- Holds a worm gearmotor on a drive shaft, encloses the spur gears between them, and takes the drive's reaction torque to the frame.
- Datum: shaft axis, and the reducer's flat mounting face.
- Reducer: output axis 54 mm behind the shaft at the same height; 36 mm pilot; three M6 threads on a 35 mm radius, above, behind and below its axis, the set turned 4° so that the rear one lies 2.4 mm lower than the axis; unit mass 7.2 kg.
- Shaft bearing 6005 (47 × 12 mm), from 1 to 13 mm off the mounting face. A second 6005, in a plate on the reducer's other face, keeps the unit square to the shaft.
- Gears: tip radii 39 and 19 mm, reaching 38 mm off the face. A separate cover closes the far side.
- Reaction point: a bolt with a 12 mm sleeve, 135 mm behind the shaft and 21.5 mm off the face, rising from a bar 8 mm below the axis. Rubber rings, 28 mm in diameter and 5.2 mm thick when squeezed, go above and below.
- Peak torque 132 N m, either way.
- Stair noses pass 49 mm under the shaft.
- Splashes. 600 a year.

Gear mesh depends on the 54 mm between shaft bearing and reducer pilot, so both seats are bored in one set-up in a block of 6061. At 600 a year milling avoids a casting tool.

The floor is 14 mm thick, enough for the bearing seat and a 1 mm lip that locates the bearing. The gear room has a 40 mm radius, 1 mm clear of the large gear. The wall outside it is only 2.5 mm, which keeps the belly at 42.5 mm and 6.5 mm above the noses. Round the small gear the wall is thick, and the three M6 screws pass through it the full 43 mm depth.

A 12 mm lug reaches back to the rubber rings. It sees 132 N m / 0.135 m = 980 N, about 16 MPa at its root. Its 15 mm hole leaves room round the sleeve, so the rubber takes the load. Powder coating protects the outside.

The model, in build123d:

```python
"""Gear case: x to the rear from the shaft axis, which lies at y = 58, and y up; z = 0 is the open face, z = 43 the reducer's mounting face."""

from math import asin, atan2, cos, hypot, radians, sin
from build123d import *

AXLE_Z = 58
BEAM_Z = 40
CROSS_XS, CROSS_SIZE = (135, 365, 555), 20
MODULE = 2
PINION_TEETH = 17
GEAR_TEETH = 37
GEAR_CENTRES = MODULE * (PINION_TEETH + GEAR_TEETH) / 2
REDUCER_TILT = 4
REDUCER_HALF = 42
REDUCER_R = 42
REDUCER_BOLT_R = 35
REDUCER_BOLTS = (90, 0, -90)
REDUCER_PILOT = 36
CASE_T = 43
CASE_FLOOR = 14
CASE_R = 42.5
CASE_ROOM = 40
PINION_ROOM = 21
LUG_T, LUG_HOLE, BUFFER, BUFFER_SEATED = 12, 15, (12, 28, 6), 5.2
GEAR_Y = 55
CLEAR = {3: 3.4, 4: 4.5, 5: 5.5, 6: 6.6, 8: 9}
BEARINGS = {6000: (10, 26, 8, 15.1), 6002: (15, 32, 9, 20.4), 6004: (20, 42, 12, 27), 6005: (25, 47, 12, 32)}
BEARING_PRESS, BEARING_SLIDE = 0.015, 0.01  # outer rings in N7 seats; floating ones in H7


def about_y(x, z, angle):
    """A frame at (x, z) whose x rises by the angle."""
    return Pos(x, 0, z) * Rot(0, -angle, 0)


REDUCER = about_y(GEAR_CENTRES, AXLE_Z, -REDUCER_TILT)


def flat(frame, x, z):
    """Where a frame's point (x, z) lies in the side view."""
    p = (frame * Pos(x, 0, z)).position
    return p.X, p.Z


CASE_OUT = REDUCER_HALF + CASE_T
CASE_SCREWS = [flat(REDUCER, REDUCER_BOLT_R * cos(radians(a)), REDUCER_BOLT_R * sin(radians(a))) for a in REDUCER_BOLTS]


def tangents(circles):
    """The straights of a band anticlockwise round (x, y, radius) circles; it passes outside a negative radius."""
    runs = []
    for (x0, y0, r0), (x1, y1, r1) in zip(circles, circles[1:] + circles[:1]):
        heading = atan2(y1 - y0, x1 - x0) - asin((r1 - r0) / hypot(x1 - x0, y1 - y0))
        out = Vector(sin(heading), -cos(heading))
        runs.append((Vector(x0, y0) + out * r0, Vector(x1, y1) + out * r1))
    return runs


def band_edges(circles):
    runs, edges = tangents(circles), []
    for (a, b), (c, _) in zip(runs, runs[1:] + runs[:1]):
        edges += [Edge.make_line(a, b), Edge.make_tangent_arc(b, (b - a).normalized(), c)]
    return edges


def band(circles):
    return Face(Wire(band_edges(circles)))


def bore(at, along, d, depth):
    """A drilled hole from a point, to cut away."""
    return Solid.make_cylinder(d / 2, depth, Plane(at, z_dir=along))


def bearing_seat(number, floating=False):
    """Diameter and depth of the bore for a bearing's outer ring."""
    _, d, width, _ = BEARINGS[number]
    return d + BEARING_SLIDE if floating else d - BEARING_PRESS, width


LUG_Z = BEAM_Z + CROSS_SIZE / 2 + BUFFER_SEATED
CASE_BEARING_Y = GEAR_Y - BEARINGS[6005][2]
CASE_CIRCLES = [(0, AXLE_Z, CASE_R), (GEAR_CENTRES, AXLE_Z, REDUCER_R)]


def gear_case_outline():
    root, end, top = CROSS_XS[0] - BUFFER[1] / 2 - 3, CROSS_XS[0] + BUFFER[1] / 2, LUG_Z + LUG_T
    return band([*CASE_CIRCLES, (root, LUG_Z - 10, -10), (end, LUG_Z + 3, 3), (end, top - 3, 3), (root, top + 10, -10), CASE_CIRCLES[1]])


def gear_room():
    return band([(0, AXLE_Z, CASE_ROOM), (GEAR_CENTRES, AXLE_Z, PINION_ROOM)])


def gear_case_holes():
    return [((CROSS_XS[0], LUG_Z + LUG_T, CASE_T / 2), (0, -1, 0), LUG_HOLE, LUG_T, False)]


seat, width = bearing_seat(6005)
with BuildPart() as case:
    extrude(gear_case_outline(), CASE_T)
    extrude(gear_room(), CASE_T - CASE_FLOOR, mode=Mode.SUBTRACT)
    add([bore((0, AXLE_Z, 0), (0, 0, 1), seat, CASE_OUT - CASE_BEARING_Y), bore((0, AXLE_Z, 0), (0, 0, 1), round(seat) - 7, CASE_T),
         bore((GEAR_CENTRES, AXLE_Z, 0), (0, 0, 1), REDUCER_PILOT, CASE_T)], mode=Mode.SUBTRACT)
    add([bore((*p, 0), (0, 0, 1), CLEAR[6], CASE_T) for p in CASE_SCREWS] + [bore(*hole[:4]) for hole in gear_case_holes()], mode=Mode.SUBTRACT)

result = case.part
```
